- Job: one half of the upright wall round a field robot's eight-sided equipment tub. The other half closes the ring.
- Datum: tub centre, underside; x forward, y to this side, z up.
- Outside 610 across the square faces, which are 281 wide; the diagonal faces are 233 wide. The floor fits inside. Top at z = 252.
- Each diagonal face takes a leg: six M8 at 0 and ±82 across, z = 30 and 106; two 17 cable openings at ±62, z = 68; three M4 at 0 and ±82, z = 200.
- Side face: 20.5 socket opening at its middle, z = 154.
- Front openings near the joint: 12.3 at y = 28 and 60, z = 163; 17 at y = 62, z = 68; M8 at y = 82, z = 30, 106 and 229.
- Rear: M8 at y = 55, z = 146 and 232; 16.3 at y = 0, z = 111.
- A leg's 780 N m goes into a thick plate welded behind its face.
- Outdoors, mud and rain. 30 a year.

An eight-sided ring bent in one piece would close round the brake's tool before its last bends. Half a ring stays open: four bends of 45° in a blank about 940 mm long.

The sheet is 3 mm S235, which welds easily to the floor and to the plates behind the legs. Those plates take the leg's moment, so the wall itself can stay thin. All openings are laser-cut in the flat. The nearest leg hole edge is about 27 mm from a bend, so none is drawn out of shape.

The joint with the other half lies at y = 41 on both the front and the rear face. There it passes between the openings, with at least 6.8 mm of sheet to the nearest edge, and the butt weld runs straight from bottom to top. The inside bend radius is 4 mm. Bending goes from the ends inward.

The model, in build123d:

```python
"""Far wall. Heights here count from the ground: the tub's underside, the brief's z = 0, lies at BODY_Z."""

import math
from build123d import *

UP = (0, 0, 1)
CLEAR = {3: 3.4, 4: 4.5, 5: 5.5, 6: 6.6, 8: 9, 12: 12.5}
SHEET = 3
SHEET_BEND = 4


def polar(r, angle):
    return r * math.cos(math.radians(angle)), r * math.sin(math.radians(angle))


def corners(x, y):
    return [(-x, -y), (x, -y), (x, y), (-x, y)]


BODY_R, FACE_HALF = 305, 140.5  # to the square faces, and half their width
DIAGONAL_R = (BODY_R + FACE_HALF) / math.sqrt(2)
BODY_Z = 429
WALL_H = 252
FRONT, FAR, REAR, NEAR, DIAGONALS = 0, 90, 180, 270, (315, 45, 135, 225)  # the way each face looks
SEAM_Y = 41  # butt weld between the wall's halves
BAND_Z = 629
ARM_Z = 497
BOLT_PITCH, BOLT_RISE, GLAND_X = 82, 38, 62
ROOT_BOLTS = [(x * BOLT_PITCH, y * BOLT_RISE) for x in (-1, 0, 1) for y in (-1, 1)]
GLANDS = [(-GLAND_X, 0), (GLAND_X, 0)]
GLAND_HOLE = {12: 12.3, 16: 16.3}
FRONT_GLANDS = [(x, 592) for x in (-60, -28, 28, 60)]  # one cable in each
DISC_AT = (4, 555)
DISC_BOLTS = [(0, -30), (0, 30)]
SWITCH_AT = (88, 640)
SWITCH_SCREWS = corners(24, 24)
SWITCH_HOLE = 52
SOCKET_AT = (0, 583)  # charging socket in the far wall
COAX_GLAND_AT = (0, 540)
USB_GLAND_AT = (95, 661)


def wall_face(angle):
    """The outside of a wall: x along it, y up from the ground, z outward."""
    reach = DIAGONAL_R if angle % 90 else BODY_R
    return Location(Plane((*polar(reach, angle), 0), (*polar(1, angle + 90), 0), (*polar(1, angle), 0)))


def octagon(inset):
    r, a = BODY_R - inset, FACE_HALF - inset * math.tan(math.radians(22.5))
    return [(r, -a), (r, a), (a, r), (-a, r), (-r, a), (-r, -a), (-a, -r), (a, -r)]


def about(centre, points):
    return [(centre[0] + x, centre[1] + y) for x, y in points]


MAST_BOLTS = [(y, z) for y in (-55, 55) for z in (575, 661)]
HANGER_Z = 658
HANGER_BOLTS = (-BOLT_PITCH, BOLT_PITCH)
WALL_OPENINGS = [(face, x, ARM_Z + y, CLEAR[8]) for face in (FRONT, *DIAGONALS) for x, y in ROOT_BOLTS]
WALL_OPENINGS += [(face, x, ARM_Z + y, 17) for face in (FRONT, *DIAGONALS) for x, y in GLANDS]
WALL_OPENINGS += [(FRONT, x, HANGER_Z, CLEAR[8]) for x in HANGER_BOLTS] + [(REAR, x, z, CLEAR[8]) for x, z in MAST_BOLTS]
WALL_OPENINGS += [(NEAR, *SWITCH_AT, SWITCH_HOLE), (FAR, *SOCKET_AT, 20.5), (REAR, *COAX_GLAND_AT, GLAND_HOLE[16]), (225, *USB_GLAND_AT, GLAND_HOLE[16])]
WALL_OPENINGS += [(FRONT, *p, GLAND_HOLE[12]) for p in FRONT_GLANDS]
WALL_OPENINGS += [(NEAR, *p, CLEAR[8]) for p in about(DISC_AT, DISC_BOLTS)]
BAND_SCREWS = [(x * BOLT_PITCH, BAND_Z) for x in (-1, 0, 1)]
WALL_OPENINGS += [(face, *p, CLEAR[4]) for face in DIAGONALS for p in BAND_SCREWS] + [(NEAR, *p, CLEAR[4]) for p in about(SWITCH_AT, SWITCH_SCREWS)]
WALL_MIDDLE, WALL_END = octagon(SHEET / 2), BODY_R - SHEET / 2
FAR_WALL_PATH = [(WALL_END, SEAM_Y), *WALL_MIDDLE[1:5], (-WALL_END, SEAM_Y)]


def bent_section(path, t, radius, plane=Plane.XY):
    """The section of a sheet t thick whose middle follows path, bent to that inside radius."""
    with BuildLine() as middle:
        FilletPolyline(*path, radius=radius + t / 2)
    edges, ends = [], []
    for side in (t / 2, -t / 2):
        here = Vector(*path[0])
        for edge in middle.wire().order_edges() if (middle.wire() @ 0 - here).length < 1e-6 else reversed(middle.wire().order_edges()):
            back = (edge @ 0 - here).length > 1e-6
            a, m, b = (edge @ u + (edge % u).cross(Vector(UP)) * (-side if back else side) for u in ((1, 0.5, 0) if back else (0, 0.5, 1)))
            edges.append(Edge.make_line(a, b) if edge.geom_type == GeomType.LINE else Edge.make_three_point_arc(a, m, b))
            ends += [a, b]
            here = edge @ (0 if back else 1)
    half = len(ends) // 2
    return plane * Face(Wire([*edges, Edge.make_line(ends[0], ends[half]), Edge.make_line(ends[half - 1], ends[-1])]))


path = FAR_WALL_PATH

with BuildPart() as wall:
    extrude(bent_section(path, SHEET, SHEET_BEND, Plane.XY.offset(BODY_Z)), WALL_H, dir=UP)
    for face, x, z, d in WALL_OPENINGS:
        with Locations(wall_face(face) * Pos(x, z)):
            Cylinder(d / 2, 4 * SHEET, mode=Mode.SUBTRACT)

result = wall.part
```
